A fixture on a hoisting cord grips a cable end by a latch. Its open end needs a ring that guides the cable in and limits the latch.

From the cable's axis, mm:
- Fixture end: 22 wide, from 16 below to 14 above; M3 threads at (±6.5, −12.4), 8 deep.
- The cable carries a sleeve 17 in diameter, pushed in by hand.
- The latch's tail is 4 thick and 2.5 high, and stands 5 out of the fixture's end. At rest its underside is 10.5 above the axis; it must be able to rise 4.4 and then be stopped.
- The cable's weight hangs on the latch, not on this ring. Knocks of 100 N along the axis can occur.

It is used outdoors and may scrape along a pole. 50 a year.

A flat disc does both jobs. Its 17.5 mm hole has a 1 mm lead-in, so the sleeve finds its way by hand.

The latch's tail ends inside a window 6 mm wide, 1 mm wider than the tail on each side. The lower edge, at 10.5 mm, holds the latch at rest; the upper edge, at 18 mm, stops it after 5 mm of lift.

That window sets the outside. With 40 mm diameter 1.8 mm of metal closes it at the rim, and the disc just covers the fixture's corners, which lie 19.4 mm out. But its own rim stands 9 mm out from the fixture's sides, and with square edges it could catch on the pole itself. So both edges of the rim have a 0.5 mm chamfer; the face is still 19.5 mm in radius and covers the corners, and 1.3 mm of metal is left there beside the window.

Two M3 screws below the hole hold it. An outward knock on the top of the rim pries the disc over the fixture's lower edge, which lies 36 mm below the knock and 3.6 mm beyond the screws: 100 × 36 / 3.6 = 1000 N, or 500 N each. An M3 screw of class 8.8 bears 2.9 kN. The disc is 6 mm of 6061-T6, laser-cut, with its holes finished and its rim chamfered on the mill, then anodised.

The model, in CadQuery:

```python
"""Fixture collar."""

import cadquery as cq

CLEAR = {2.5: 2.9, 3: 3.4, 4: 4.5, 5: 5.5, 6: 6.6}  # ISO 273 medium
COLLAR_D = 40
COLLAR_T = 6
SLEEVE_D = 17
LATCH_T = 4
LATCH_WINDOW = (10.5, 18)

COLLAR_SCREWS = [(-6.5, -12.4), (6.5, -12.4)]

window = (
    cq.Sketch()
    .push([(0, sum(LATCH_WINDOW) / 2)])
    .rect(LATCH_T + 2, LATCH_WINDOW[1] - LATCH_WINDOW[0])
    .reset()
    .vertices()
    .fillet(0.5)
)

collar = (
    cq.Workplane("XY")
    .circle(COLLAR_D / 2)
    .extrude(COLLAR_T)
    .faces("|Z")
    .edges()
    .chamfer(0.5)  # both edges of the rim, which may scrape along a pole
    .faces(">Z")
    .workplane(origin=(0, 0, COLLAR_T))
    .hole(SLEEVE_D + 0.5)
    .faces(">Z")
    .edges(cq.selectors.RadiusNthSelector(0))
    .chamfer(1)
    .faces(">Z")
    .workplane(origin=(0, 0, COLLAR_T))
    .placeSketch(window)
    .cutThruAll()
    .faces(">Z")
    .workplane(origin=(0, 0, COLLAR_T))
    .pushPoints(COLLAR_SCREWS)
    .hole(CLEAR[3])
)

result = collar
```
